- Sits on top of a laser head and holds the bought receiver for the fibre's plug, centred over the collimating lens.
- Datum: the head block's top face, 68 mm square, on the beam's axis.
- A lens sleeve, 41.96 mm across and 33 mm inside, stands 3 mm out of the block and marks the beam's centre. It rests on the lens's O-ring and stands 3.4 mm out when free; this part must hold it down to 3 mm, and so the lens on its seat.
- The receiver has an M36 x 1 thread about 9 mm long, then a 41.96 mm pilot 2.5 mm long, then a 50 mm shoulder that widens to 55 mm.
- The fibre's end lies 12 mm above that shoulder's seat, and must be 34 mm above the block.
- M5 threads at (±25, ±25) mm begin 87 mm below the block's top and are 10 mm deep. Screws there also hold the block down; the longest we stock is 110 mm.
- The beam is under 10 mm wide here.
- 200 a year.

The height follows from the optics: 34 − 12 = 22 mm from block to receiver seat.

Threads don't centre well, so both neighbours are guided by 42 mm pilot bores, 3 mm deep, one at each end. The lower fits over the lens sleeve, the upper round the receiver; the M36 x 1 thread between them only pulls. All are turned about one axis from 6061, the outside is then milled to 62 mm square, and the part is tumbled and anodised. Between lower pilot and thread a ledge narrows to 30 mm, still three times the beam. It presses the lens sleeve down by 3.4 − 3 = 0.4 mm against the O-ring, so the lower pilot must be no deeper than the sleeve's 3 mm.

The four corner screws clamp socket and block together. Their heads sit 15 mm above the block, so a 110 mm screw reaches 110 − 15 − 87 = 8 mm into its thread, which has 10. That seat lies 7 mm down in 9.5 mm bores, so the heads stay 2 mm under the top. The bores start 30.6 mm from the centre and clear the receiver's 55 mm body.

The part in OpenSCAD (millimetres):

```openscad
// Fibre socket. Centres the fibre's QBH receiver over the collimator.
// The head block's top face lies at z = 122; z runs up along the beam's axis.

$fn = 96;

COLLIMATOR_TOP = 122;
SOCKET_SEAT = 137;
SOCKET_TOP = 144;
PILOT_D = 42;
PILOT = 3;
CLEAR = 5.5;         // M5
TIE_SCREWS = [for (p = [[1, -1], [1, 1], [-1, 1], [-1, -1]]) 25 * p];

HEAD_D = 9.5;
BORE_D = 30;
THREAD_D = 36;       // A thread that the lathe cuts; it stays plain in the solid.
BORE_TOP = SOCKET_TOP - 16;
WIDTH = 62;
CORNER_R = 5;
CHAMFER = 0.5;
eps = 0.01;

module outline() {
    offset(r = CORNER_R)
        square(WIDTH - 2 * CORNER_R, center = true);
}

// The stepped bore, with its square edges broken.
module bore() {
    pilot = PILOT_D / 2;
    waist = BORE_D / 2;
    thread = THREAD_D / 2;
    c = CHAMFER;

    rotate_extrude()
        polygon([
            [0, COLLIMATOR_TOP - eps],
            [pilot + c, COLLIMATOR_TOP - eps],
            [pilot + c, COLLIMATOR_TOP],
            [pilot, COLLIMATOR_TOP + c],
            [pilot, COLLIMATOR_TOP + PILOT],
            [waist + c, COLLIMATOR_TOP + PILOT],
            [waist, COLLIMATOR_TOP + PILOT + c],
            [waist, BORE_TOP - c],
            [waist + c, BORE_TOP],
            [thread, BORE_TOP],
            [thread, SOCKET_TOP - PILOT - c],
            [thread + c, SOCKET_TOP - PILOT],
            [pilot, SOCKET_TOP - PILOT],
            [pilot, SOCKET_TOP - c],
            [pilot + c, SOCKET_TOP],
            [pilot + c, SOCKET_TOP + eps],
            [0, SOCKET_TOP + eps]
        ]);
}

module tie_screw_hole() {
    translate([0, 0, SOCKET_SEAT])
        cylinder(d = HEAD_D, h = SOCKET_TOP - SOCKET_SEAT + eps);
    translate([0, 0, COLLIMATOR_TOP - eps])
        cylinder(d = CLEAR, h = SOCKET_SEAT - COLLIMATOR_TOP + 1);
}

module socket() {
    difference() {
        translate([0, 0, COLLIMATOR_TOP])
            linear_extrude(height = SOCKET_TOP - COLLIMATOR_TOP)
                outline();
        bore();
        for (p = TIE_SCREWS)
            translate(p)
                tie_screw_hole();
    }
}

socket();
```
